Inside each pod of a toy quadcopter, one part must hold a motor and a rotor shaft at the right distance for their gears. Datum: rotor axis, on top of the pod's screw bosses; x outward, z up, mm.

- Motor: 8 × 16 can, upright, axis at x −13.23, lower face at z 0.9, pinion below, 4.1 across, its top at z 0.2.
- Rotor shaft: 1.97 across, in two bought bushes, 4 outside and 2 long. The gear's hub runs against the lower one at z −0.2. The propeller begins at z 20.8.
- Pod: upper edge at z 3.5, inner radius 12.6 there and 12.5 at z 0; screws of 1.4 at (−13.5, ±7.5).
- Pod cover: underside at z 7.6, with a 6.4 hole on the axis. The guard's 1.4 screws come down through it at x 7.2 and −5. The guard's collar stands on it, with a hole on the axis that narrows to 6.3 at z 13.3.
- Loads: 0.7 N between the gears, 0.52 N of lift, and a guard bump of 12 N at z 25.5.
- Damp storage must not shift the gears.
- 400,000 a year.

The gear distance decides everything here, so motor socket and bearing tower belong to one moulding and stand in the same half of the mould. Only the lower bush seat, the one next to the gear, opens downward and is formed by the other half. An offset between the halves goes straight into the gear distance, so the mould needs taper locks that hold them to 0.02 mm. Acetal takes up little water, which keeps 13.23 mm at 13.23 in a damp garage.

The tower is 6.2 mm across at its foot and 20.3 mm high over the datum. A bush is pressed into each end, 18.7 mm apart between middles, which steadies a shaft whose propeller sits above the top one. The bush seats are 3.9 mm for 4 mm bushes.

The motor is pushed into an 8.2 mm socket with six ribs that leave 7.8 mm. They crush a little and so take up the can's tolerance.

The plate is 0.9 mm thick and cut away where it carries nothing. Two bosses under the cover take the guard's screws, with ribs that tie them to tower and socket. The two pod screws place the part in its pod, within 0.15 mm; the rim keeps 0.2 mm clear of the wall. Three lips on the rim reach up into the cover and keep its edge from being pushed in.

The part in CadQuery (millimetres):

```python
"""Carrier. Its z counts from 3.5 mm above the brief's datum, so that the underside lies at -3.5."""

import math
import cadquery as cq

WALL = 0.9
DRAFT = 1.0
DECK = 5
SMALL_PILOT, SMALL_CLEAR, SMALL_BOSS = 1.1, 1.7, 3.1
MODULE = 0.3
PINION_TEETH = 11
GEAR_TEETH = 77
CENTRES = MODULE * (PINION_TEETH + GEAR_TEETH) / 2 + 0.03
MOTOR_D = 8
MOTOR_GRIP = 0.2
PLATE = -3.5  # underside of the carrier
SOCKET_TOP, TOWER_TOP, TOWER_D, RING_R = 3.5, 16.8, 6.2, 12.3
CARRIER_SCREW_AT = (-13.5, 7.5)
BUSH_D = 4
BUSH_LONG = 2
BUSH_PROUD = 0.2
BUSH_GRIP = 0.1
GUARD_SCREWS_AT = (7.2, -5)


def both(x, y):
    return [(x, y), (x, -y)]


def post(d, z0, z1, draft=DRAFT, places=((0, 0),)):
    """A boss or pin at each of the places, d across at z0, that narrows toward z1."""
    height = abs(z1 - z0)
    r0, r1 = d / 2, d / 2 - height * math.tan(math.radians(draft))
    base, way = cq.Vector(0, 0, z0), cq.Vector(0, 0, math.copysign(1, z1 - z0))
    if draft:
        solid = cq.Solid.makeCone(r0, r1, height, base, way)
    else:
        solid = cq.Solid.makeCylinder(r0, height, base, way)
    return cq.Workplane("XY").pushPoints(list(places)).eachpoint(lambda loc: solid.moved(loc))


def pad(x, y, z0, z1, at):
    """A rib, x by y at z0, that narrows toward z1."""
    return cq.Workplane("XY", origin=(*at, z0)).rect(x, y).extrude(z1 - z0, taper=DRAFT)


def make_carrier():
    """Holds the motor and the rotor's bushes at the gears' distance; of acetal like the wheel, so that damp and heat leave the mesh alone."""
    top, motor = PLATE + WALL, (-CENTRES, 0)
    # reaches past the pod's edge into the cover, and keeps the cover's edge from being pushed in
    lip = (
        cq.Workplane("XZ")
        .polyline([(RING_R - 1, top), (RING_R, top), (RING_R - 0.2, 0.7), (RING_R - 0.9, 0.7)])
        .close()
        .revolve(20, (0, 0, 0), (0, 1, 0))
    )
    carrier = (
        cq.Workplane("XY", origin=(0, 0, PLATE))
        .circle(RING_R)
        .circle(RING_R - 1.2)
        .extrude(WALL)
        .moveTo(0, 0)
        .circle(TOWER_D / 2 + 0.6)
        .extrude(WALL)
        .moveTo(0, 0)
        .rect(2 * RING_R - 1, 3.8)
        .extrude(WALL)
        .moveTo(0, 0)
        .rect(2.2, 2 * RING_R - 1)
        .extrude(WALL)
        .moveTo(CARRIER_SCREW_AT[0], 0)
        .slot2D(2 * CARRIER_SCREW_AT[1] + 4.4, 4.4, 90)
        .extrude(WALL)
        .pushPoints(both(-10.6, CARRIER_SCREW_AT[1] - 0.8))
        .rect(4, 3.4)
        .extrude(WALL)
        .moveTo(*motor)
        .circle(MOTOR_D / 2 + 1.2)
        .extrude(WALL)
        .moveTo(*motor)
        .circle(2.4)
        .cutBlind(WALL)
        .pushPoints(both(*CARRIER_SCREW_AT))
        .circle(SMALL_CLEAR / 2)
        .cutBlind(WALL)
    )
    for angle in (-90, 0, 90):
        carrier = carrier.union(lip.rotate((0, 0, 0), (0, 0, 1), angle - 10))

    guard_screws = [(x, 0) for x in GUARD_SCREWS_AT]
    crush_ribs = (
        cq.Workplane("XY", origin=(*motor, top))
        .polarArray((MOTOR_D - MOTOR_GRIP + 0.9) / 2, 30, 360, 6)
        .circle(0.9 / 2)
        .extrude(SOCKET_TOP - top)
    )
    carrier = (
        carrier.union(post(TOWER_D, top, TOWER_TOP, 0.6))
        .union(post(MOTOR_D + 1.9, top, SOCKET_TOP, places=[motor]))
        .union(post(SMALL_BOSS + 0.2, top, DECK - WALL, places=guard_screws))
        .union(pad(GUARD_SCREWS_AT[0] - GUARD_SCREWS_AT[1], 1.5, top, SOCKET_TOP, (sum(GUARD_SCREWS_AT) / 2, 0)))
        .union(pad(CENTRES + GUARD_SCREWS_AT[1], 1.3, top, SOCKET_TOP - 0.5, ((GUARD_SCREWS_AT[1] - CENTRES) / 2, 0)))
        .cut(post(SMALL_PILOT, -1, DECK, 0, guard_screws))
        .cut(post(MOTOR_D + 0.2, top, SOCKET_TOP, 0, [motor]))
        .union(crush_ribs)
        .cut(post(MOTOR_D + 0.3, SOCKET_TOP, SOCKET_TOP - 0.8, 25, [motor]))
    )

    seat, middle = BUSH_LONG - BUSH_PROUD, (PLATE + TOWER_TOP) / 2
    for end, way in ((PLATE, 1), (TOWER_TOP, -1)):
        carrier = (
            carrier.cut(post(BUSH_D - BUSH_GRIP, end, end + way * seat, 0))
            .cut(post(BUSH_D + 0.15, end, end + way * 0.3, 25))
            .cut(post(BUSH_D - 0.6, end, middle, 0.6))
        )
    return carrier


result = make_carrier()
```
